- Carries a mower's charging current, 8 A, from a station's sprung plate to a brass post inside a plastic prong.
- Datum: the post's axis at the prong's flat underside; mm.
- The post's end is 6 across, flush with the underside, with an M4 thread that opens downward.
- Prong: about 14 wide. Its front face is 13 ahead of the post and leans 1° forward toward the top. The corner between underside and front has a radius of 8.
- The station's plate is 20 wide and presses on the front, 13 above the underside.
- Docking rubs it several times a day.
- Wet grass, fertiliser, hose water, and direct current while wet.
- Each mower has two: 6,000 a year.

Current has to get from the underside, where the post ends, to the front, where the station touches. One strip bent round the prong's corner does it.

I choose stainless steel because it resists wet grass and rubbing. It conducts poorly, but the path is short: about 23 mm through 9 × 1 mm makes roughly 2 mΩ, or 0.12 W at 8 A. That is the strip alone. The steel's oxide film adds resistance where the plate touches, often tens of milliohms under a light spring: 20 mΩ would make 1.3 W, over ten times the strip's own heat, right on the plastic. The plate's force isn't given, so this is still open. Before the strips are ordered, the voltage across the touch and the strip's temperature must be measured at 8 A, dry and wet. If the strip gets too hot for the prong, the station's spring must press harder or the strip be nickel-plated.

The strip is laser-cut and rolled to an inside radius of 8 through 89°, so it lies on the plastic all the way and the station's push goes into the prong. The upright leg is 10 long and covers heights from 8 to 18. The plate's 13 is in its middle. At 9 wide, the strip stays fully on the 20 mm plate when the mower docks 5 mm off to one side.

A 4.3 hole takes the M4 screw. The metal bears directly on the post's end, so no plastic can creep in the joint.

The part in OpenSCAD (millimetres):

```openscad
// Charging contact. z = 0 is its underside, 1 below the prong's; x = 0 is its hole, and the front lies toward -x.
//
// PRONG_FRONT and CONTACT_X count from the mower's rear axle.

$fn = 96;

PRONG_FRONT = -447;
PRONG_R = 8;
PRONG_LEAN = 1;
CONTACT_X = -434;
CONTACT_W = 9;
CONTACT_T = 1;
CONTACT_LEG = 10;
CONTACT_FOOT = 11;
CONTACT_HOLE = 4.3;

eps = 0.01;

// The centre of the prong's front corner, and the contact's bend angle.
angle = 90 - PRONG_LEAN;
centre = PRONG_FRONT + PRONG_R * tan(angle / 2);

start = centre - CONTACT_X;
steps = ceil($fn * angle / 360);

// A point of the bend, a degrees up from the foot.
function bend(r, a) = [start - r * sin(a), CONTACT_T + PRONG_R - r * cos(a)];

module profile() {
    outer = PRONG_R + CONTACT_T;
    leg = CONTACT_LEG * [-cos(angle), sin(angle)];

    polygon(concat(
        [[start + CONTACT_FOOT, 0]],
        [for (i = [0:steps]) bend(outer, angle * i / steps)],
        [bend(outer, angle) + leg, bend(PRONG_R, angle) + leg],
        [for (i = [steps:-1:0]) bend(PRONG_R, angle * i / steps)],
        [[start + CONTACT_FOOT, CONTACT_T]]
    ));
}

module contact() {
    difference() {
        rotate([90, 0, 0])
            linear_extrude(CONTACT_W, center = true)
                profile();
        translate([0, 0, -eps])
            cylinder(d = CONTACT_HOLE, h = CONTACT_T + 2 * eps);
    }
}

contact();
```
